Nine of these parts stand round a mecanum wheel and are all that touches the floor.

- The wheel is 85 mm across. The rollers' axes pass 34 mm from its axle at 45 degrees to it, one every 40 degrees, and together they must make a round wheel without gaps.
- Each turns freely on a fixed axle, on two bought plastic bushes: 7 mm outside, 14 mm deep, with an 11 mm flange 1 mm thick on each end of the roller. The bushes must turn with the roller.
- Between the supports there are 38 mm, flanges included, with about 0.5 mm of end play.
- One roller at a time may carry the whole wheel: 80 N, and 240 N at a floor joint.
- Hard indoor floors; it must grip and run quietly.
- 540 a year.

Grip and quiet running call for an elastic tread, and 240 N on one roller for a firm one, so I turn it from solid polyurethane rod. Turning needs no mould, which suits 540 a year.

The supports leave 38 - 2 - 0.5 = 35.5 mm of length. At 45 degrees that reaches 12.55 mm to each side, so the axis spans 40.5 degrees of the wheel. The crown tapers, though, and rolls on the floor over only 36.7 degrees of the 40 degree pitch. For the last 1.7 degrees at each end the wheel runs on the rim of the roller's end face. Where the next roller takes over, that 13 mm rim reaches 34 x cos 20 + 12.55 x sin 20 + 6.5 x 0.97 = 42.55 mm below the axle, against 42.5 mm in the roller's middle, so the wheel doesn't dip between rollers.

In the middle the diameter is 85 - 2 x 34 = 17 mm. Toward the ends the axis moves out to 36.2 mm from the axle, so the crown falls in an arc to 13 mm and the wheel stays round. That still covers the 11 mm flanges and leaves a 3.1 mm wall. The bore is 6.8 mm: the polyurethane stretches over the 7 mm bushes and grips them without glue.

CAD program (FreeCAD, mm):

```python
"""Roller."""

import FreeCAD as App
import Part
from FreeCAD import Vector

WHEEL_D = 85
ROLLER_CIRCLE = 34
ROLLER_L, ROLLER_D, ROLLER_END_D = 35.5, WHEEL_D - 2 * ROLLER_CIRCLE, 13
ROLLER_BORE = 6.8  # the polyurethane stretches over its bushes and grips them

bottom = Vector(ROLLER_END_D / 2, 0, -ROLLER_L / 2)
top = Vector(ROLLER_END_D / 2, 0, ROLLER_L / 2)
crown = Part.Arc(bottom, Vector(ROLLER_D / 2, 0, 0), top).toShape()  # the nine crowns make up the wheel's circle
bore = Part.makePolygon([
    top,
    Vector(ROLLER_BORE / 2, 0, ROLLER_L / 2),
    Vector(ROLLER_BORE / 2, 0, -ROLLER_L / 2),
    bottom,
])
profile = Part.Face(Part.Wire([crown] + bore.Edges))
roller = profile.revolve(Vector(0, 0, 0), Vector(0, 0, 1), 360)

result = roller
Part.show(result)
```
